This block is the hub of a hose boom that swivels freely on a fixed mast and lifts off without tools.

Datum is the block's underside, on the mast's axis. It rests on a 1.5 mm polymer washer, 30 × 38 mm. The mast's 25 mm journal rises to 114 mm and has a groove 6 mm wide, 21.5 mm across its floor, centred at 105 mm. Two polymer bushes, 25 × 28 × 20 mm, carry the boom. A 5 mm ball-lock pin with 35 mm grip retains it in the groove.

Two boom plates lie 38 mm apart, one on each side. Each has four M5 screws, 16.5 mm either side of the axis, at 9 and 82 mm.

The hose pulls with 100 N at 193 mm height. Outdoors and wet. Fifty a year.

The boom hangs on one end, so the bushes should be far apart. I put them at 2 to 22 mm and 76 to 96 mm. With 74 mm between their middles, a 100 N pull loads the upper one with about 245 N, or 0.5 MPa.

The body is 6061 bar, 46 × 38 × 96 mm, with the plates on the two faces that lie 38 mm apart. The bore is 26 mm between the two 28 mm seats, which gives each bush a shoulder.

Above the body a 15 mm neck holds the lock pin, 13.35 mm off the axis, where it enters the groove with 0.1 mm to spare. The neck is round in front and square behind. The pin's head and its locking balls therefore each bear on a flat, 35 mm apart to suit the grip.

The cross hole is drilled while the bar is still square, so the drill doesn't wander. Milling and boring from both ends follow.

The part in build123d (millimetres):

```python
"""Root block."""

from functools import cache
from build123d import *

PITCH = {3: 0.5, 4: 0.7, 5: 0.8, 6: 1.0, 8: 1.25, 10: 1.5, 12: 1.75, 16: 2.0}  # ISO 261, coarse
LEAD_IN = 0.5
BOOM_HALF = 19
ROOT_W, ROOT_Z, ROOT_H, ROOT_NECK, ROOT_SCREWS = 46, 308, 96, (35, 15), [(x, z) for x in (-16.5, 16.5) for z in (9, 82)]
NECK_BOSS, NECK_BOSS_R = 20, 3  # the neck is square behind the mast, with a flat for the linch pin's head and one for its balls
BOOM_BUSH_D, BOOM_BUSH_L, BOOM_BUSH_IN, ROOT_BORE = 28, 20, 2, 26
LINCH_D = 5
LINCH_Z = 413
LINCH_GROOVE = 21.5
LINCH_X = (LINCH_GROOVE + LINCH_D) / 2 + 0.1
ON, UNDER = (Align.CENTER, Align.CENTER, Align.MIN), (Align.CENTER, Align.CENTER, Align.MAX)
X, Y, Z = Vector(1, 0, 0), Vector(0, 1, 0), Vector(0, 0, 1)
MIDDLE = [(0, 0)]


def face_at(origin, normal, x_dir=None):
    normal = Vector(normal)
    return Plane(origin, x_dir=x_dir or (Y if abs(normal.X) > 0.99 else X), z_dir=normal)


def drill(plane, spots, d, depth):
    with Locations(*[plane.location * Pos(*spot) for spot in spots]):
        Cylinder(d / 2, depth, align=UNDER, mode=Mode.SUBTRACT)


def tap(plane, spots, d, depth, pitch=None):
    """A blind thread, with the tap drill's hole three pitches deeper."""
    pitch = pitch or PITCH[d]
    drill(plane, spots, d, depth)
    drill(plane, spots, round(d - pitch + 0.001, 1), depth + 3 * pitch)


def seat(plane, d, depth):
    """A bore with its lead-in."""
    drill(plane, MIDDLE, d, depth)
    with Locations(plane):
        Cone(d / 2 - LEAD_IN, d / 2 + LEAD_IN, 2 * LEAD_IN, align=UNDER, mode=Mode.SUBTRACT)


def root_neck():
    neck_d = ROOT_NECK[0]
    with BuildSketch(Plane.XY.offset(ROOT_H)) as sketch:
        Circle(neck_d / 2)
        Rectangle(NECK_BOSS, neck_d, align=(Align.MIN, Align.CENTER))
        fillet(sketch.vertices().group_by(Axis.X)[-1], NECK_BOSS_R)
    return sketch.sketch


@cache
def make_root_block():
    neck_d, neck_h = ROOT_NECK
    with BuildPart() as block:
        Box(ROOT_W, 2 * BOOM_HALF, ROOT_H, align=ON)
        extrude(root_neck(), neck_h)
        drill(Plane.XY.offset(ROOT_H), MIDDLE, ROOT_BORE, ROOT_H)
        seat(Plane.XY.offset(ROOT_H + neck_h), BOOM_BUSH_D, neck_h + BOOM_BUSH_L)
        seat(face_at((0, 0, 0), -Z), BOOM_BUSH_D, BOOM_BUSH_IN + BOOM_BUSH_L)
        drill(face_at((LINCH_X, neck_d / 2, LINCH_Z - ROOT_Z), Y), MIDDLE, LINCH_D + 0.1, neck_d)
        for s in (-1, 1):
            tap(face_at((0, s * BOOM_HALF, 0), Y * s), [(x, -s * z) for x, z in ROOT_SCREWS], 5, 11)
    return block.part


result = make_root_block()
```
